A robot's forearm is open on both flanks over its wrist drive. One design should close either flank.

Datum: forearm axis is x, with the wrist pivot at x = 435 mm; y points out of the flank.

- Seat: flat rim at y = 50.2, from a cross bar centred at x = 212.5 to a round end about the pivot, of radius 47.7 at the rim. The bar is shared with another cover. A 1 mm gasket must be squeezed to 0.8 mm.
- The forearm is 102 to 110 mm high at its middle (y = 0), narrows toward the rim, and is symmetrical about its axis.
- Inside: a motor's tail on one flank and its shaft end on the other, both at x = 307.8 and reaching y = 66.
- On one flank a stick-on cable mount, 15 × 22 mm, goes at x = 357, 17 mm off the axis. Fitters must find the spot without measuring.
- Mist, wiping, occasional knocks.
- 600 a year.

Both flanks have the same outline and the same depth of contents, so one cover symmetrical about the forearm's axis does for both when turned over. That halves the moulds. At 600 a year, injection-moulded ABS gives the curved skin and sunk screws in one shot.

The outside lies at y = 71 and the wall is 2.8 mm, which leaves 2.2 mm over the motor and shaft. That is tight, but a deeper cover would widen the whole forearm.

Seven M3 screws hold it: three pairs along the edges and one at the round tip, 83 to 91 mm apart. Their wells run out through the edge. The cover starts at x = 213.1, which leaves a 0.6 mm share of the seam to its neighbour.

Two dimples, 4 mm wide and just under 1 mm deep, mark x = 357 at 17 mm on each side of the axis for the cable mount.

CAD program (CadQuery, mm):

```python
"""Long cover, drawn on the flank at -y: its outside faces -y, so the brief's y is -y here. x is the brief's."""

import math
import cadquery as cq

FOREARM_LENGTH = 435
DRAFT = 1.5
MOULD_DRAFT = 1.2
COVER_WALL = 2.8
SEAM = 0.6
COVER_FILLET = COVER_WALL / 2  # in the corners under a cover
CLEAR = 3.4
HEAD = 5.5  # ISO 4762
DIMPLE = 4

FOREARM_ROOT = 112
FOREARM_SEAM = 212.5
FOREARM_RIM = 51
FOREARM_SIDE = 71
# x, z from and to, y from and to, fullness
FOREARM = (
    (FOREARM_ROOT - 3, -52, 52, -62, 62, 0.76), (212, -53, 53, -64, 64, 0.76), (280, -55, 55, -FOREARM_SIDE, FOREARM_SIDE, 0.74),
    (340, -55, 55, -FOREARM_SIDE, FOREARM_SIDE, 0.74), (400, -52, 52, -FOREARM_SIDE, FOREARM_SIDE, 0.74), (FOREARM_LENGTH, -51, 51, -FOREARM_SIDE, FOREARM_SIDE, 0.74))
TIE_MOUNT_AT = (357, -17)
COVER_START, COVER_END = FOREARM_SEAM + SEAM, 500
WELLS = [
    *[(x, side * z, side * 90) for x, z in ((226, 43), (317, 45), (406, 42)) for side in (-1, 1)], (FOREARM_LENGTH + 42.5, 0, 0)]
DIMPLES = [(TIE_MOUNT_AT[0], side * TIE_MOUNT_AT[1]) for side in (-1, 1)]
LOFT_STEPS = 8  # from one row of the forearm to the next


def quarter(half, high, full):
    """Control points of a quarter section, from the parting line to the middle of a side: an ellipse at full = 0, nearly square at 1."""
    ellipse = [(1, 0), (1, 0.331), (0.866, 0.631), (0.631, 0.866), (0.331, 1), (0, 1)]
    square = [(1, 0), (1, 0.8), (1, 1), (1, 1), (0.8, 1), (0, 1)]
    lean = min(math.tan(math.radians(DRAFT)) * abs(high), 0.1 * abs(half)) * min(1, 3 * full)
    blend = [(a + (c - a) * full, b + (d - b) * full) for (a, b), (c, d) in zip(ellipse, square)]
    return [(u * (half - math.copysign(lean, half) * v), v * high) for u, v in blend]


def section(s, u0, u1, y0, y1, full):
    """The control points of the four quarters of a link's section at s."""
    mid, half = (u0 + u1) / 2, (u1 - u0) / 2
    quarters = [quarter(half, y1, full), quarter(-half, y1, full)[::-1], quarter(-half, y0, full), quarter(half, y0, full)[::-1]]
    return [[cq.Vector(s, y, mid + u) for u, y in q] for q in quarters]


def slopes(rows):
    """How fast each number changes at each row, on curves that never overshoot; the last end runs out straight."""
    rates = [[(v - u) / (b[0] - a[0]) for u, v in zip(a, b)] for a, b in zip(rows, rows[1:])]
    return [rates[0], *([2 * p * q / (p + q) if p * q > 0 else 0 for p, q in zip(a, b)] for a, b in zip(rates, rates[1:])), [1, 0, 0, 0, 0, 0]]


def skin(wall=0):
    """The forearm's outer body under the cover, lofted from section to section without a kink; with a wall, the room inside it. The round end is its last section, turned about y."""
    rows = [[r[0], *(r[i] + wall * math.hypot(1, m[i]) * (1 if i % 2 else -1) for i in range(1, 5)), r[5]] for r, m in zip(FOREARM, slopes(FOREARM))]
    here, ahead = ([section(*(v + step * m for v, m in zip(r, rate))) for r, rate in zip(rows, slopes(rows))] for step in (0, 0.01))
    solids = []
    for k in range(1, len(rows) - 1):  # the first row lies beyond the cover
        lead = (rows[k + 1][0] - rows[k][0]) / 3 / 0.01
        patches = [[(p, p + (dp - p) * lead, q - (dq - q) * lead, q) for p, dp, q, dq in zip(*spans)]
                   for spans in zip(here[k], ahead[k], here[k + 1], ahead[k + 1])]
        wires = []
        for t in (i / LOFT_STEPS for i in range(LOFT_STEPS + 1)):
            edges = [cq.Edge.makeBezier([a * (1 - t) ** 3 + b * (3 * t * (1 - t) ** 2) + c * (3 * t ** 2 * (1 - t)) + d * t ** 3
                                         for a, b, c, d in patch]) for patch in patches]
            wires.append(cq.Wire.assembleEdges(edges))
        solids.append(cq.Solid.makeLoft(wires))
    upper, lower = here[-1][0], here[-1][3]
    profile = cq.Wire.assembleEdges([cq.Edge.makeBezier(upper), cq.Edge.makeLine(upper[-1], lower[0]), cq.Edge.makeBezier(lower)])
    solids.append(cq.Solid.revolve(profile, [], 180, cq.Vector(FOREARM_LENGTH, 0, 0), cq.Vector(FOREARM_LENGTH, 1, 0)))
    return cq.Workplane(obj=solids[0].fuse(*solids[1:]))


def zone(start, end, level):
    """All that lies outside a cover's rim; its ends lean in."""
    high = 150
    lean = (high - level) * math.tan(math.radians(MOULD_DRAFT))
    profile = [(start, -level), (end, -level), (end - lean, -high), (start + lean, -high)]
    return cq.Workplane("XY").polyline(profile).close().extrude(high, both=True)


def well(level, x, z, d, opening=None):
    """A screw's well with the mould's draft; opening: the angle in which it runs out through the edge."""
    high = 45
    place = cq.Workplane("XZ", origin=(x, -level, z))
    if opening is None:
        shape = place.circle(d / 2)
    else:
        shape = place.transformed(rotate=(0, 0, opening)).center(12, 0).slot2D(24 + d, d)
    return shape.extrude(high, taper=-MOULD_DRAFT)


def cover_outside():
    """A cover's body with its wells, before it is hollowed."""
    body = skin().intersect(zone(COVER_START, COVER_END, FOREARM_RIM))
    for x, z, opening in WELLS:
        body = body.cut(well(FOREARM_RIM + COVER_WALL, x, z, HEAD + 1.2, opening))
    for x, z in DIMPLES:
        body = body.cut(well(FOREARM_SIDE - 1.2, x, z, DIMPLE))
    return body


def cover_inside():
    """The hollow under a cover, round its bosses. Its corners are rounded."""
    mouth = FOREARM_RIM - 1
    hollow = skin(COVER_WALL).intersect(zone(COVER_START + COVER_WALL, COVER_END - COVER_WALL, mouth))
    for x, z, opening in WELLS:
        hollow = hollow.cut(well(FOREARM_RIM - 3, x, z, HEAD + 5.4, opening))
    body = hollow.val()

    def is_crease(edge):
        """The sharp edges of a cover's hollow, but for those round its mouth."""
        if edge.Center().y > -mouth - 0.01:
            return False
        middle = edge.positionAt(0.5)
        normals = [face.normalAt(middle) for face in edge.ancestors(body, "Face").Faces()]
        return math.degrees(normals[0].getAngle(normals[-1])) > 10

    return hollow.edges().filter(is_crease).fillet(COVER_FILLET)


def cover_holes():
    return (
        cq.Workplane("XZ", origin=(0, 1 - FOREARM_RIM, 0))
        .pushPoints([(x, z) for x, z, _ in WELLS])
        .circle(CLEAR / 2)
        .extrude(COVER_WALL + 1)
    )


result = cover_outside().cut(cover_inside()).cut(cover_holes())
```
